Around a turning robot joint runs a ring of countersunk screw heads that needs a cover. Measure from the edge of the link that holds the screws. Its groove is 18 mm wide and 178 across, in a barrel of 182. Beyond the edge comes a 1 mm slit, and then the other half of the joint, with a strip of slick tape 3.5 mm wide, also 178 across. The halves turn against each other at up to 120 degrees a second. Dust and splashes must stay out of screws and slit. A fitter must get at the screws without taking the joint apart. It may stand up to 1 mm above the barrel. We need 100 a year.

A stretched rubber ring covers the screws, closes the slit and peels off by hand, with no fastener. EPDM sleeving is a stock form, so each ring is only a cut length and needs no mould.

The width is 22 mm: 18 for the groove, 1 for the slit and 3 to lap the tape, of which 0.5 mm stays free. The free bore is 176.8 mm. On the 178 mm groove that is a stretch of 0.7%, enough to hold the ring in its groove but light on the sliding side, where the rubbing speed is 2.1 rad/s x 89 mm = 0.19 m/s.

The wall is 2.6 mm, so in the 2 mm groove the band stands about 0.6 mm proud. How well the lap seals, and how it wears, must be tested.

The model, in build123d:

```python
"""Large band. Rubber band that is stretched over the radial screws. At a turning joint it reaches over the slit, and seals on the slide ring."""

import math
from types import SimpleNamespace
from build123d import *

SEAM_ANGLE = 21  # of the cut between housing and cap
BOARD_T = 1.6
BAND_GRIP = 0.6
RING_GAP = 1.4
RING_FLOOR = 1
OUT_RING_H = 6
RIB_LAP = 4
SLIDE_T, SLIDE_ROOM = 0.5, 0.5  # the ring of slide tape that a band runs on; how much wider it is than the band's lap
HEAVY = SimpleNamespace(
    name="Heavy", journal=35, shaft_bore=30, flat=0.8, bearing=47, race=38.4, end_wall=14, tube=25, tube_wall=2, tube_seat=28, steady=32, steady_race=27.5,
    brake=88, brake_h=24, brake_r=39, m=4, brake_screw=30, ring=56, ring_h=9, out_ring=44, scales=((64, 1.28), (32, 2)), board=118, board_hole=28, post_r=49,
    low_post=35, high_post=45, post_af=7, stud=7, cap_screw=10, lead_hole=10, lead_sides=(-1, 1), power=5.6, signal=3, lead=2.5, plug=24, phase_pitch=11.4, pin_pitch=5.7,
    sockets={"bore": (46, 90), "port": (46, 270), "motor": (47.5, 0), "brake": (47, 150), "wrist": (46, 210), "bore signals": (48, 107), "port signals": (48, 253), "wrist signals": (51.3, 205)},
    pegs={"motor": (4.8, 16.7)})


def joint_size(**sizes):
    """The sizes of one joint, and the heights along its axis that follow from them."""
    j = SimpleNamespace(**sizes)
    j.seat_z = -j.can_flange
    j.skirt_z = j.gear_t + j.gear_m + 1
    j.mouth_z = j.skirt_z + j.gap  # where the next link begins
    j.band_z = j.mouth_z + j.band / 2
    j.flange_z = j.mouth_z + j.socket
    j.rim_wall = (j.spigot - j.out) / 2  # of the output flange, round the reducer's pilot
    j.slide_r, j.slide_z = j.r - j.band_t - SLIDE_T, j.skirt_z - j.lap - SLIDE_ROOM  # the slide ring's seat on the skirt
    j.port_z = j.band_z - j.band_to_port
    j.port_x = j.axis_to_band + j.band / 2
    j.seam_z = j.port_z - j.port_to_seam
    j.cap_z = j.port_z - j.port_to_cap
    j.can_z = j.stator_z - j.coil - j.coil_room - j.rear.end_wall
    j.can_r = j.stator / 2 + min(j.can_wall + 1, 4)
    j.bearing_z = j.can_z + 2
    j.brake_z = j.can_z - j.rear.brake_h
    j.steady_z = j.stator_z + 1  # the cable tube's bearing in the rotor shaft
    j.board_z = j.can_z - j.rear.low_post
    j.ring_z = j.board_z + RING_GAP  # the motor's ring faces the board from one side,
    j.out_ring_z = j.board_z - BOARD_T - RING_GAP  # the output's from the other
    j.shaft_z = j.ring_z + RING_FLOOR
    j.tube_z = j.out_ring_z - OUT_RING_H + RING_FLOOR
    j.cap_bore_z = j.seam_z + j.cap_bore / 2 * math.tan(math.radians(SEAM_ANGLE)) + RIB_LAP + 2
    j.post_z = j.board_z - BOARD_T - j.rear.high_post
    j.port = Location((j.port_x + j.mouth_z, 0, j.port_z), (0, -90, 0))  # the joint or link that plugs into the port
    return j


LARGE = joint_size(
    name="Large", rear=HEAVY, r=91, taper=6, round=18, blend=10, band=18, band_t=2, gap=1, lap=3, lid=130,
    band_to_port=109, axis_to_band=118, port_to_seam=69, port_to_cap=145,
    wall=6, seat_ring=16, cap_bore=166, spigot=160, socket=20, rim_m=6, rim_n=24, rim_screw=16, rim_through=False, key=(6, 20),
    gear=170, gear_t=14, gear_pcd=158, gear_m=6, gear_n=12, gear_screw=30, body=140, depth=40,
    out_z=30, out=135, out_pcd=122, out_m=6, out_n=16, out_screw=20,
    in_z=-48, in_d=64, in_pcd=55, in_screw=12, in_web=7, in_shaft=55, in_bore=46,
    stator=115, stack=35, stator_bore=87, rotor_bore=72, coil=6.5, coil_room=8, stator_z=-95, can_flange=5, can_wall=3.5)
UP = (Align.CENTER, Align.CENTER, Align.MIN)


def disc(diameter, z0, z1, mode=Mode.ADD):
    with Locations((0, 0, min(z0, z1))):
        Cylinder(diameter / 2, abs(z1 - z0), align=UP, mode=mode)


def band_width(j, seals):
    return j.band + (j.gap + j.lap if seals else 0)


j = LARGE
seals = True

with BuildPart() as band:
    disc(2 * j.r, j.band - band_width(j, seals), j.band)
    disc(2 * (j.r - j.band_t - BAND_GRIP), j.band - band_width(j, seals), j.band, Mode.SUBTRACT)

result = band.part
```
